An electric actuator that raises the seat of a child's walking frame is anchored between two of these, one on each side of its lower eye. Each stands on a round 28 mm aluminium frame tube and holds one end of a 6 mm pin, whose centre lies 39 mm behind and 47 mm above the tube's axis. The actuator pulls upward with up to 1,500 N, never more than 7° from the vertical, and the pair shares this equally. At 60 machines a year, 120 are needed.

Each lug takes 750 N, nearly straight up, at a pin that is well behind the tube. A flat plate in the plane of the pull does this with least work, so it is laser-cut from 4 mm 6061-T6, which welds to the tube.

The foot is 48 mm wide and hollowed to the tube's 14 mm radius, so it sits over the upper half of the tube and gives a long curved weld. From there the plate leans back toward the pin. Where it leaves the top of the tube it is 43 mm wide: 750 N × 26 mm bends it there with 16 MPa, and the direct pull adds 4.

The pin hole is 6.3 mm, with at least 9 mm from its centre to any edge. The pin presses on 6 × 4 mm with 31 MPa. Both outer corners are rounded to 10 mm.

The part in CadQuery (millimetres):

```python
"""Actuator lug. Stands on the 28 mm frame tube, here called the cradle tube, whose axis runs along z through x = 31, y = 94. x runs backward and y up."""

import cadquery as cq

CRADLE_TUBE = (28, 2.5)
CRADLE_Y = 31
CRADLE_Z = 94
LEVER_T = 4
ACTUATOR_PIN = (70, 141)

y, z = ACTUATOR_PIN
lug = (
    cq.Workplane("XY")
    .polyline([(CRADLE_Y - 22, CRADLE_Z + 1), (CRADLE_Y + 26, CRADLE_Z + 1), (y + 15, z - 1), (y - 1, z + 14)])
    .close()
    .extrude(LEVER_T)
    .edges("|Z and (not <Y)")
    .fillet(10)
    .faces(">Z")
    .workplane(origin=(0, 0, 0))
    .pushPoints([(CRADLE_Y, CRADLE_Z)])
    .hole(CRADLE_TUBE[0])
    .pushPoints([ACTUATOR_PIN])
    .hole(2 * 3.15)
)

result = lug
```
